The belly hatch of a small unmanned aircraft needs a seat and threads inside the 1.2 mm plastic skin. This piece covers the right half of the opening; a separate piece covers the left. x from the centreline (right is negative), y aft from the nose, z up from the leading edge's plane, in mm.

- Hatch: x ±99, y 211 to 450, corner radius 14, flush with the skin, 0.4 seam.
- Two M3 hatch screws on this side, at x -45: y 219 with its seat at z -42, and y 442 with its seat at z -45. The hatch has bosses 10 across there.
- A web at x -118.5 and bulkheads at y 201.5 and 460 limit the room.
- The battery's front corner comes to x -93, y 212, with a 5 mm radius, low enough to meet anything tall.
- In a hard landing the hatch pulls with about 15 N per screw.

Quantity: 40 a year.

The frame must lie against a curved skin and stiffen the edge of a large hole. I print it in PA12 powder and bond it in.

A strip 1.4 mm thick laps the skin, out to 8 mm from the hatch's edge. Inside that edge it forms the ledge: 4.5 mm wide along the side and 9 mm at the ends, where the screws are.

So thin a strip would wave between the screws. A bead 1.5 mm thick therefore runs round it and stands 5 mm above the skin. It lies just outside the hatch's edge, from 1.5 to 3 mm out, so that it passes the battery's corner with 2 mm to spare.

At each screw a 14 mm boss has a 4 mm hole for an M3 threaded insert, since nylon threads would wear with every opening. The underside is recessed to 10.8 mm across, flat at the seat's height, to take the hatch's own boss.

The model, in CadQuery:

```python
"""Right hatch frame."""

import math
import cadquery as cq

bond = 0.18
glue_line, land = 0.19, 0.4  # between the skins; the upper one's edges are faced flat by so much
seam_x = 700  # where the winglets join
root_edge, kink_x, edge_sweep = 775, 147, 19.5  # trailing edge
camber, reflex = 0.14, 0.8  # reflexed mean line
washout, washout_x, washout_chord = 10, 350, 200  # the trailing edge rises toward the tip
stations = ((0, 0, 68, 61, -0.4), (36, 16, 66, 60, -0.4), (63, 45, 62, 57, -0.35), (90, 85, 56, 52, -0.25), (132, 158, 44, 41, 0), (168, 223, 35, 32, 0.2),
            (192, 260, 31, 28, 0.3), (220, 291, 28, 25, 0.4), (257, 325, 26, 23, 0.45), (330, 390, 24, 21, 0.45), (500, 540, 19, 17, 0.45), (700, 719, 14, 12, 0.45))
spine = ((250, 36, 136, 2.0, 30), (380, 70, 140, 2.0, 32), (480, 77, 104, 2.2, 36), (580, 78, 72, 2.5, 40), (680, 77, 52, 2.9, 36), (775, 75, 41, 3.2, 28))
overrun = 6  # skin that is trimmed off behind the trailing edge
play = 0.2
web_x = 120
front_y = 200
middle_y = 462
elevon_x = 315
flange = 8
ledge = 9
flange_t = 1.4
belly_half = 99
belly_r = 14
belly_span = (211, 450)
belly_screws = tuple((side * 45, y, z) for y, z in ((219, -42), (442, -45)) for side in (1, -1))  # z: the seat
belly_bead_out = 3
edge_slope = math.tan(math.radians(edge_sweep))


def fair(rows, column, both=False):
    """A batten through one column of a table; both: mirrored about the centreline."""
    points = [(r[0], r[column]) for r in rows]
    xs, ys = zip(*([(-x, y) for x, y in points[:0:-1]] if both else []), *points)
    steps = [b - a for a, b in zip(xs, xs[1:])]
    rates = [(b - a) / h for a, b, h in zip(ys, ys[1:], steps)]
    carry, bend = [0] * len(xs), [0] * len(xs)
    for i in range(1, len(steps)):
        pivot = 2 * (steps[i - 1] + steps[i]) - steps[i - 1] * carry[i - 1]
        carry[i], bend[i] = steps[i] / pivot, (6 * (rates[i] - rates[i - 1]) - steps[i - 1] * bend[i - 1]) / pivot
    for i in range(len(steps) - 1, 0, -1):
        bend[i] -= carry[i] * bend[i + 1]

    def batten(x):
        i = sum(knot <= x for knot in xs[1:-1])
        a, b, h = x - xs[i], xs[i + 1] - x, steps[i]
        return (bend[i] * b**3 + bend[i + 1] * a**3) / (6 * h) + (ys[i] / h - bend[i] * h / 6) * b + (ys[i + 1] / h - bend[i + 1] * h / 6) * a
    return batten


leading, upper, lower, thinning = (fair(stations, k, True) for k in (1, 2, 3, 4))
crest = [fair(spine, k) for k in (1, 2, 3, 4)]


def blend(a, b, width):
    """The greater of two heights, with a fillet where they cross."""
    return max(a, b) + max(1 - abs(a - b) / width, 0) ** 3 * width / 6


def spaced(first, last, count):
    return [first + (last - first) * k / count for k in range(count + 1)]


def trailing(x):
    return root_edge + blend(abs(x) - kink_x, 0, 30) * edge_slope


def mean(x, share):
    chord = trailing(x) - leading(x)
    twist = washout * blend(abs(x) - washout_x, 0, washout_x - elevon_x) / (seam_x - washout_x)
    return twist * max(1 - chord * (1 - share) / washout_chord, 0) ** 2 + camber * chord * share * (1 - share) * (reflex - share)


def thickness(x, share, side):
    thin = thinning(x)
    curve = lambda t: math.sqrt(t) * (1 - t) * (1 - thin * t)
    sunk = land * (2 * share - 1) ** 6 if side > 0 else 0
    return glue_line / 2 - sunk + (upper if side > 0 else lower)(x) * curve(share) / curve(1 / 3 - thin / 8)


def mould(x, y, side):
    """Height of the inside of the upper (side 1) or lower (-1) skin."""
    share = max((y - leading(x)) / (trailing(x) - leading(x)), 0)
    z = mean(x, share) + side * thickness(x, share, side)
    if side > 0 and y > spine[0][0]:
        top, half, fullness, width = (batten(y) for batten in crest)
        z = blend(z, top * (1 - (abs(x) / half) ** fullness), width)
    return z


def skin_line(x, side, out, front, back, count):
    """Points at x of the surface that lies out mm outside the inside of a skin (negative: within it), from front to back."""
    def spot(at, u):
        y = leading(at) + u * u * (trailing(at) + overrun - leading(at))
        return cq.Vector(at, y, mould(at, y, side))

    root = lambda y: math.sqrt(max(y - leading(x), 3) / (trailing(x) + overrun - leading(x)))
    points = []
    for u in spaced(root(front), root(back), count):
        at = x
        for _ in range(4):
            point = spot(at, u)
            normal = (spot(at + 0.01, u) - point).cross(spot(at, u + 1e-5) - point).normalized() * side
            at = x - out * normal.x
        points.append(cq.Vector(x, point.y + out * normal.y, point.z + out * normal.z))
    return points


def spline(points):
    return cq.Edge.makeSpline(points, parameters=spaced(0, 1, len(points) - 1))


def between(a, b):
    """The outline of the face between two rows of points."""
    return cq.Wire.assembleEdges([spline(a), cq.Edge.makeLine(a[-1], b[-1]), spline(b), cq.Edge.makeLine(b[0], a[0])])


def layer(side, outline, outer, inner, step=6):
    """What lies inside an upright prism between two surfaces of the airframe."""
    box = outline.val().BoundingBox()
    sections = []
    for x in spaced(box.xmin - 4, box.xmax + 4, round((box.xlen + 8) / step)):
        a, b = (skin_line(x, side, out, box.ymin - 4, box.ymax + 4, 12) for out in (outer, inner))
        sections.append(between(a, b))
    return cq.Workplane(obj=cq.Solid.makeLoft(sections)).intersect(outline)


def area(x0, x1, y0, y1, r=0):
    """An upright prism, taller than the airframe."""
    patch = cq.Workplane(origin=((x0 + x1) / 2, (y0 + y1) / 2, 0)).box(abs(x1 - x0), abs(y1 - y0), 240)
    return patch.edges("|Z").fillet(r) if r else patch


def belly_outline(span, grow=0):
    front, back = span
    return area(-belly_half - grow, belly_half + grow, front - grow, back + grow, belly_r + grow)


def belly_frame(span, screws, within, bead_out, bead_t, bead_high):
    """Bonded inside the lower skin: a ledge and threads for a hatch."""
    ring = (
        belly_outline(span, flange)
        .cut(area(ledge / 2 - belly_half, belly_half - ledge / 2, span[0] + ledge, span[1] - ledge, 8))
        .intersect(within)
    )
    upstand = belly_outline(span, bead_out).cut(belly_outline(span, bead_out - bead_t)).intersect(within)
    lap = layer(-1, ring, -bond, -bond - flange_t, step=10)
    bead = layer(-1, upstand, -bond - 0.6, -bead_high, step=10)
    frame = lap.union(bead)
    for x, y, z in screws:
        frame = (
            frame
            .union(cq.Workplane(origin=(x, y, z - 1.6)).circle(7).extrude(8))
            .cut(cq.Workplane(origin=(x, y, z)).circle(5.4).extrude(-8))
            .cut(cq.Workplane(origin=(x, y, z)).circle(2).extrude(20, both=True))
        )
    return frame


def make_left_hatch_frame():
    return belly_frame(belly_span, belly_screws[::2], area(play, web_x, front_y, middle_y), belly_bead_out, 1.5, 5)


result = make_left_hatch_frame().mirror("YZ")
```
